This floor carries a 230 kg motor-home generator. Positions are in mm from the set's front left corner and mounting face: x right, y back. Body panels stand outside it at x 3 and 916, y 1.5 and 593.5. It is held from below by 3/8-16 bolts at x 250, y 29.4 and 565.7, and at x 821.4, y 18.3 and 576.8. It must open for service doors, 180 × 240 at (500, 297) and 240 × 180 at (770, 310); a fan duct 227 × 144 at (137, 426), guarded but 200 cm² free; a pipe clamp needing 70 × 100 at (100, 123); and a drain cock at (295, 273). M16 fittings pass its left side at y 42 and 80, 44 up, and at y 516 and 556, 54 up. M5 screws for the left and rear panels enter 45 up; the front and right panels, the doors and the equipment on the floor are screwed through the floor itself. Expect road spray and 3 g shocks. 1,500 a year.

The floor has to be stiff, full of holes and cheap to change, so I cut it by laser from 2.5 mm S235 and fold it. It is powder coated after the other base parts are welded on, so the weld zones are covered too.

Once folded, the floor is 913 × 592 mm. Rims turn up 60 mm at the left, right and rear, and 37.5 mm at the front. The left rim needs its height: the upper fittings' 16.5 mm holes end about 10 mm below its edge. The corners stay open, so each rim folds freely.

Nine slots of 20 × 142 mm serve the fan duct. They give 255 cm², and the 5.5 mm bars between them are the guard. The door openings have 12 mm corner radii. An 11 mm hole at each mounting point lets a long bolt run on through the floor. Clinch-nut holes take the M5 screws, since nobody can hold a nut behind a closed panel.

CAD program (FreeCAD, mm):

```python
"""Base pan. z = 0 is the floor's upper face, 15 mm above the mounting face."""

import math
import FreeCAD as App
import Part
from FreeCAD import Vector

L = 917.5
W = 595
T = 1.5
T_BASE = 2.5
SEATED = 1.4
CLEAR = 5.5
CLINCH_HOLE = 6.4  # M5 self-clinching nuts
CLEAT_HOLE = 18
DRIVER_HOLE = 10
FLOOR = 12.5
DECK = FLOOR + T_BASE
BOSSES = [(250 + dx, W / 2 + side * across / 2) for dx, across in ((0, 536.3), (571.4, 558.5)) for side in (-1, 1)]  # 3/8-16
DOOR_HOLE = (180, 240)
DOOR_SCREW_AT = (70, 131)
CROSS_H = 24
BEAM_Z = DECK + CROSS_H  # the top of sills, cross member and brackets
CLIP_H = 15
FUEL_Y, FUEL_Z, BATTERY_Y, BATTERY_Z = (516, 556), BEAM_Z + CLIP_H, (42, 80), 44
OUTLET_SLOT, OUTLET_PITCH, OUTLET_SLOTS = 20, 25.5, 9  # the guard under the fan
CRANK = (700, 140)  # on the engine's flywheel end
PULLEY_W = 28
HUB_L = 10
FAN_BELT_Y = 545
FAN_BEARING_W = 20.6  # 3205
FAN = (200, FAN_BELT_Y - PULLEY_W / 2 - HUB_L - FAN_BEARING_W)  # on the scroll's back
SCROLL_W = 144
PLENUM = 55
VOLUTE, CUT_OFF, LAND = (12, 123, 140, 155), math.radians(60), 5  # inside radii from the tongue on, the tongue's angle, and the flats between the arcs
TONGUE_X = FAN[0] + math.cos(CUT_OFF) * (VOLUTE[1] + VOLUTE[0] + T) - math.sin(CUT_OFF) * LAND - (VOLUTE[0] + T / 2)
DUCT_X = (FAN[0] + VOLUTE[1] - VOLUTE[2] - LAND - VOLUTE[3] - T / 2, TONGUE_X)
SHROUD_Y = FAN[1] - T_BASE - SCROLL_W
RADIATOR_T = 50
RADIATOR_Y = SHROUD_Y - PLENUM - 0.5 - RADIATOR_T / 2
COCK = (295, RADIATOR_Y)  # the drain cock lies under this point, the lower stub in front of it
EXHAUST = (CRANK[0] - 130, CRANK[1] + 30)
KNEE, SKEW, REACH = 295, math.radians(15), 180  # the pipe's run from its flange, its bend, and the run on to the muffler's axis
MUFFLER = (EXHAUST[0] - 1 - KNEE - REACH * math.cos(SKEW), EXHAUST[1] - REACH * math.sin(SKEW))
FOOT = (124, 90, 35, 20)  # length, width, depth and ears of the muffler's foot
DOORS_AT = [(500, 297), (770, 310)]  # the second door is turned by 90 degrees
CONTACTORS_AT = [(205, 100), (290, 100)]
FUEL_PUMP_AT = (480, FUEL_Y[0])
CONTACTOR, FUEL_PUMP, EAR = (56, 44, 55, 4), (36, 90, 56, 2), 8
FRONT_CLEAT_SCREWS = [(x, T + CLEAT_HOLE) for x in (120, 430, 750)]
RIGHT_CLEAT_SCREWS = [(L - T - CLEAT_HOLE, y) for y in (130, 465)]
COVER_SCREW = (790, CLEAT_HOLE - SEATED)
LEFT_SCREWS = [(y, 45 - DECK) for y in (200, 450)]
REAR_SCREWS = [(x, 45 - DECK) for x in (100, 450, 800)]
DOOR_SCREWS = [
    *((DOORS_AT[0][0] + side * DOOR_SCREW_AT[0], DOORS_AT[0][1] - DOOR_SCREW_AT[1]) for side in (-1, 1)),
    *((DOORS_AT[1][0] - DOOR_SCREW_AT[1], DOORS_AT[1][1] + side * DOOR_SCREW_AT[0]) for side in (-1, 1)),
]
SHROUD_FEET, SCROLL_FEET = ([(x, y) for x in (60, 290)] for y in (SHROUD_Y - 16, FAN[1] + 13))
FOOT_SCREWS = [
    (MUFFLER[0] + i * (FOOT[1] + FOOT[3] - 2) / 2, MUFFLER[1] + j * (FOOT[0] - 30) / 2)
    for i in (-1, 1) for j in (-1, 1)
]
DECK_SCREWS = [
    (x, y + side * (size[0] / 2 + EAR))
    for (x, y), size in (*((c, CONTACTOR) for c in CONTACTORS_AT), (FUEL_PUMP_AT, FUEL_PUMP))
    for side in (-1, 1)
]
EARTH_STUD = (120, 42)
BATTERY_AT = [(y, BATTERY_Z - DECK) for y in BATTERY_Y]
FUEL_AT = [(y, FUEL_Z - DECK) for y in FUEL_Y]


def flange(p, q, length, t=T_BASE):
    """Folds the edge p-q of a sheet (z = -t to 0, on the edge's left) up."""
    p, q = Vector(p[0], p[1], 0), Vector(q[0], q[1], 0)
    span = (q - p).Length
    up = Vector(0, 0, 1)
    along = (q - p).normalize()
    outward = along.cross(up)
    start = p + along * (2 * t + 0.5)
    s = math.sqrt(0.5)

    def at(u, v):
        return start + outward * u + up * v

    profile = Part.Wire([
        Part.Arc(at(-2 * t, -t), at(-2 * t + 2 * t * s, t - 2 * t * s), at(0, t)).toShape(),
        Part.LineSegment(at(0, t), at(0, length - t)).toShape(),
        Part.LineSegment(at(0, length - t), at(-t, length - t)).toShape(),
        Part.LineSegment(at(-t, length - t), at(-t, t)).toShape(),
        Part.Arc(at(-t, t), at(-2 * t + t * s, t - t * s), at(-2 * t, 0)).toShape(),
        Part.LineSegment(at(-2 * t, 0), at(-2 * t, -t)).toShape(),
    ])
    return Part.Face(profile).extrude(along * (span - 4 * t - 1))


def window(at, width, height, r):
    """A rounded rectangular opening in the floor."""
    box = Part.makeBox(width, height, T_BASE, Vector(at[0] - width / 2, at[1] - height / 2, -T_BASE))
    upright = [e for e in box.Edges if abs(e.tangentAt(e.FirstParameter).z) > 0.9]
    return box.makeFillet(r, upright)


def drill(plane, places, d):
    """Holes through the sheet that lies on the side to which this plane's normal points."""
    normal = plane.Rotation.multVec(Vector(0, 0, 1))
    return [Part.makeCylinder(d / 2, T_BASE, plane.multVec(Vector(u, v, 0)), normal) for u, v in places]


x0, x1, y0, y1 = 2 * T, L - T, T, W - T
a, b, c, d = (x0, y0), (x1, y0), (x1, y1), (x0, y1)
pan = Part.makeBox(
    x1 - x0 - 4 * T_BASE,
    y1 - y0 - 4 * T_BASE,
    T_BASE,
    Vector(x0 + 2 * T_BASE, y0 + 2 * T_BASE, -T_BASE),
)
for edge, height in (((a, b), 37.5), ((b, c), 60), ((c, d), 60), ((d, a), 60)):
    pan = pan.fuse(flange(*edge, height))

pan = pan.cut(window(DOORS_AT[0], DOOR_HOLE[0], DOOR_HOLE[1], 12))
pan = pan.cut(window(DOORS_AT[1], DOOR_HOLE[1], DOOR_HOLE[0], 12))
for i in range(OUTLET_SLOTS):  # the fan's outlet
    x = sum(DUCT_X) / 2 + (i - (OUTLET_SLOTS - 1) / 2) * OUTLET_PITCH
    pan = pan.cut(window((x, SHROUD_Y + SCROLL_W / 2), OUTLET_SLOT, SCROLL_W - 2, 3))
pan = pan.cut(window(MUFFLER, FOOT[1] - 8, FOOT[0] - 8, 6))  # room for the tailpipe's clamp

floor = App.Placement(Vector(0, 0, -T_BASE), App.Rotation())
left = App.Placement(Vector(x0, 0, 0), App.Rotation(Vector(0, 1, 0), Vector(0, 0, 1), Vector(1, 0, 0)))
rear = App.Placement(Vector(0, y1, 0), App.Rotation(Vector(1, 0, 0), Vector(0, 0, 1), Vector(0, -1, 0)))
for plane, places, diameter in (
    (floor, [COCK], 32),
    (floor, BOSSES, 11),
    (floor, DECK_SCREWS + FRONT_CLEAT_SCREWS + RIGHT_CLEAT_SCREWS + DOOR_SCREWS, CLINCH_HOLE),
    (left, LEFT_SCREWS, CLINCH_HOLE),
    (rear, REAR_SCREWS, CLINCH_HOLE),
    (floor, [EARTH_STUD], 6),
    (floor, SHROUD_FEET + SCROLL_FEET + FOOT_SCREWS, CLEAR),
    (left, BATTERY_AT + FUEL_AT, 16.5),
    (floor, [COVER_SCREW], DRIVER_HOLE),
):
    pan = pan.cut(drill(plane, places, diameter))

result = pan.removeSplitter()
Part.show(result)
```
